We need the driven pulley for the forearm roll joint of a welding robot. It sits on the hollow input shaft of the joint's reducer.

1. The motor's pulley has 48 teeth of 3M profile and flanges that guide the belt. The belt is 9 mm wide. The ratio is 5:3 down.
2. The shaft is 60 mm in diameter and has a flat 0.5 mm deep over its last 12 mm.
3. Along the shaft there is room from 1 mm beyond its end to 17 mm inward.
4. The shaft carries 1.6 N m continuously, 4.8 N m at peak, and turns at up to 3,600 rpm with frequent reversals.
5. The pulley must come off for service.
6. Quantity: 1,000 a year.

The ratio fixes 48 × 5 / 3 = 80 teeth, which gives an outside diameter of 80 × 3 / π − 0.76 = 75.6 mm. Over a 60 mm bore 6.6 mm remains under the grooves. That is enough for set screws, so the rim needs no separate hub.

I turn it from 6061-T6, because a light rim reverses easily, and mill the grooves afterwards. It is 12 mm wide: the 9 mm belt has 1.5 mm to spare on each side, and the pulley ends flush with the shaft. It needs no flanges, since the motor's pulley guides the belt.

Two M3 set screws at 90° hold it, one on the flat and one on the round. At peak they see 4.8 / 0.03 = 160 N. Each is 4 mm long and ends below the groove roots. Its hole takes away one land, of more than forty in mesh.

The part in build123d (millimetres):

```python
"""Roll pulley, about z. The shaft's end lies at z = 48, and +z runs inward along the shaft."""

import math
from build123d import *

CUT, KEEP = Mode.SUBTRACT, Mode.INTERSECT


def polar(radius, angle, centre=(0, 0)):
    return centre[0] + radius * math.cos(math.radians(angle)), centre[1] + radius * math.sin(math.radians(angle))


def rect(u0, u1, v0, v1, r=0):
    """An outline is a list of circles (u, v, r) that a band wraps anticlockwise; a negative r is a hollow corner."""
    return [(u0 + r, v0 + r, r), (u1 - r, v0 + r, r), (u1 - r, v1 - r, r), (u0 + r, v1 - r, r)]


def moved(points, centre, turn=0):
    """Points or circles, turned about the origin and then carried to a centre."""
    return [(*polar(math.hypot(u, v), math.degrees(math.atan2(v, u)) + turn, centre), *r) for u, v, *r in points]


LEAD_IN = 0.5
CLEARANCE = {3: 3.4, 4: 4.5, 5: 5.5, 6: 6.6, 8: 9, 10: 11, 12: 13.5, 16: 18}
BELT_PITCH = 3
GROOVE_D, GROOVE_DEPTH, GROOVE_MOUTH, GROOVE_TIP, RIM_STOCK = 1.8, 1.22, 2.4, 0.25, 0.4  # 3M groove: round root, flared flanks, radius at the tips
ROLL_PULLEYS, BEND_PULLEYS, TWIST_PULLEYS = (48, 80), (36, 48), (18, 54)  # teeth at the motor and at the axis
GRUB = (3, 4)
GRUB_THREAD = 8
KEY_WIDTH = {22: 6, 16: 5, 14: 5, 8: 2}
KEY_RISE = 0.4
KEY_FIT = 0.02  # a key sits so much tight in its P9 seat, and so much free in its hub
ROLL_SHAFT = 60
ROLL_BELT = (48, 60)
BEND_BELT, TWIST_BELT = (-158, -146), (-170, -161)
CROSS_BEARING = (8, 19, 6)


def spot(axis, level, u=0, v=0):
    """The point at a level along an axis; u and v are the other two coordinates, in the order x, y, z."""
    return Vector({"x": (level, u, v), "y": (u, level, v), "z": (u, v, level)}[axis[-1]])


def corners(circles, inset=0):
    """Each corner of an outline: its centre, its radius, and the directions of the outward normal before and after it."""
    normals = [math.degrees(math.atan2(b[1] - a[1], b[0] - a[0]) - math.acos((a[2] - b[2]) / math.dist(a[:2], b[:2])))
               for a, b in zip(circles, [*circles[1:], circles[0]])]
    return [((u, v), r - inset, start, start + (end - start) % 360 - 360 * (r < 0))
            for (u, v, r), start, end in zip(circles, [normals[-1], *normals], normals)]


def sketch(circles, axis, level, inset=0):
    """The face inside an outline, square to an axis."""
    if len(circles) == 1:
        u, v, r = circles[0]
        return Face(Wire.make_circle(r - inset, Plane(spot(axis, level, u, v), z_dir=spot(axis, 1))))
    arcs = [[spot(axis, level, *polar(r, angle, centre)) for angle in (a, (a + b) / 2, b)] for centre, r, a, b in corners(circles, inset)]
    edges = []
    for arc, following in zip(arcs, [*arcs[1:], arcs[0]]):
        if (arc[0] - arc[2]).length > 1e-4:
            edges.append(Edge.make_three_point_arc(*arc))
        edges.append(Edge.make_line(arc[2], following[0]))
    return Face(Wire(edges))


def prism(circles, axis, a, b, mode=Mode.ADD, inset=0):
    """Extrudes an outline from level a to level b."""
    return extrude(sketch(circles, axis, a, inset), abs(b - a), dir=spot(axis, b - a).normalized(), mode=mode)


def block(x0, x1, y0, y1, z0, z1, mode=Mode.ADD):
    return prism(rect(x0, x1, y0, y1), "z", z0, z1, mode)


def rod(d, axis, a, b, points=((0, 0),), mode=Mode.ADD):
    """Extrudes a circle at each point."""
    return extrude([sketch([(*p, d / 2)], axis, a) for p in points], abs(b - a), dir=spot(axis, b - a).normalized(), mode=mode)


def bore(d, axis, a, b, points=((0, 0),)):
    return rod(d, axis, a, b, points, CUT)


def turned(profile, axis, at=(0, 0), mode=Mode.ADD):
    """Revolves a closed profile of (diameter, level) points."""
    face = Face(Wire.make_polygon([spot(axis, level, at[0] + d / 2, at[1]) for d, level in profile]))
    return revolve(face, Axis(spot(axis, 0, *at), spot(axis, 1)), mode=mode)


def stepped(start, *steps, bore=False):
    """The (diameter, level) points of a stepped shaft or bore, from steps of (diameter, end), with a lead-in at both ends."""
    points = [p for (d, end), begin in zip(steps, [start, *(end for _, end in steps)]) for p in ((d, begin), (d, end))]
    (first, _), (last, end), edge = points[0], points[-1], 2 * LEAD_IN * (1 if bore else -1)
    return [(first + edge, start), (first, start + LEAD_IN), *points[1:-1], (last, end - LEAD_IN), (last + edge, end)]


def lathed(outside, inside=None):
    """Revolves a piece about z from its outside and inside profiles."""
    return turned([*outside, *(inside or [(0, outside[0][1]), (0, outside[-1][1])])[::-1]], "z")


def grub_hole(shaft, outside, level, axis="x"):
    """A tapped hole for a set screw: along x it bears on the shaft's flat or key, along y on its round."""
    bore(GRUB[0], axis, 0, outside / 2 + 1, [(0, level)])
    if outside / 2 > shaft / 2 + GRUB_THREAD:
        bore(CLEARANCE[GRUB[0]], axis, shaft / 2 + GRUB_THREAD, outside / 2 + 1, [(0, level)])


def key_top(shaft):
    return shaft / 2 + KEY_RISE * KEY_WIDTH[shaft]


def keyway_size(shaft):
    """Its width, and how far its floor lies from the axis."""
    return KEY_WIDTH[shaft] + KEY_FIT, key_top(shaft) + 0.2


def keyway(shaft, a, b):
    width, top = keyway_size(shaft)
    block(0, top, -width / 2, width / 2, a, b, CUT)


def pulley_d(teeth):
    return teeth * BELT_PITCH / math.pi - 0.76


def grooved(teeth):
    """The outline of a 3M pulley: a tip, a root and a tip for each groove."""
    rim = pulley_d(teeth) / 2
    before, after = [(*polar(rim - GROOVE_TIP, side * math.degrees(GROOVE_MOUTH / 2 / rim)), GROOVE_TIP) for side in (-1, 1)]
    groove = [before, (rim - GROOVE_DEPTH + GROOVE_D / 2, 0, -GROOVE_D / 2), after]
    return [circle for k in range(teeth) for circle in moved(groove, (0, 0), (k + 0.5) * 360 / teeth)]


PULLEYS = {"Roll": (ROLL_PULLEYS[1], ROLL_SHAFT, ROLL_BELT), "Bend": (BEND_PULLEYS[1], 25, BEND_BELT), "Twist": (TWIST_PULLEYS[1], CROSS_BEARING[0], TWIST_BELT)}


def pulley_profiles(name):
    teeth, shaft, (a, b) = PULLEYS[name]
    return stepped(a, (pulley_d(teeth) + RIM_STOCK, b)), stepped(a, (shaft, b), bore=True)


name = "Roll"

teeth, shaft, (a, b) = PULLEYS[name]
with BuildPart() as pulley:
    lathed(*pulley_profiles(name))
    prism(grooved(teeth), "z", a, b, KEEP)
    grub_hole(shaft, pulley_d(teeth), (a + b) / 2)
    if shaft in KEY_WIDTH:
        keyway(shaft, a, b)
    else:
        grub_hole(shaft, pulley_d(teeth), (a + b) / 2, "y")

result = pulley.part
```
